This part joins shaft, magnet ring and propeller in a small flooded boat thruster that turns at up to 3,000 rpm in sea water, both ways. Take its front face as datum. That face runs against a plain bush's flange, 11 mm across, and passes up to 45 N of thrust to it. The shaft's seat is 4.98 mm in diameter and reaches from the datum to 5.8 mm aft. The magnet ring is 35 mm outside and 31.8 inside, and its rear end lies 2.5 mm aft of the datum. The propeller sits on the rear face; its two M3 screws, 10 mm either side of the axis, reach 5 mm into the part. Peak torque is 0.28 N·m. Yearly need: 80.

It has to run true, wear slowly against a polymer flange and survive salt water, so it is turned from 316. Thrust face, spigot and bore are cut in one chucking, which keeps them square and concentric.

A spigot of 31.7 mm, 2.5 long, enters the magnet ring with 0.05 mm all round for adhesive. Behind it a 35 mm disc stops the ring and matches its outside. The whole is 6 mm thick, so the screws end 1 mm short of the running face, and the shaft ends 0.2 mm below the propeller's seat, where it can be welded without a bead standing proud.

The thrust bears on about 69 mm² of flange: 45 / 69 = 0.65 N/mm². Each M3 thread carries 0.28 N·m / (2 × 10 mm) = 14 N of drive. The front face's edges and the disc's rear rim have 0.4 mm chamfers.

The part in CadQuery (millimetres):

```python
"""Rotor bell."""

import cadquery as cq

SHAFT_D = 5
ROTOR_D = 35
ROTOR_BORE = 31.8
BELL_L = 6
BELL_SPIGOT_L = 2.5
BELL_SPIGOT_D = ROTOR_BORE - 0.1
BELL_SCREW_R = 10

bell = (
    cq.Workplane("XY")
    .circle(BELL_SPIGOT_D / 2)
    .extrude(BELL_SPIGOT_L)
    .faces(">Z")
    .workplane()
    .circle(ROTOR_D / 2)
    .extrude(BELL_L - BELL_SPIGOT_L)
    .faces(">Z")
    .workplane()
    .hole(SHAFT_D)
)
bell = (
    bell.edges("<Z or >Z")
    .filter(lambda e: e.Center().z < BELL_L / 2 or e.radius() > SHAFT_D)
    .chamfer(0.4)
)
bell = (
    bell.faces(">Z")
    .workplane(origin=(0, 0, BELL_L))
    .polarArray(BELL_SCREW_R, 0, 360, 2)
    .hole(2 * 1.5)
)

result = bell
```
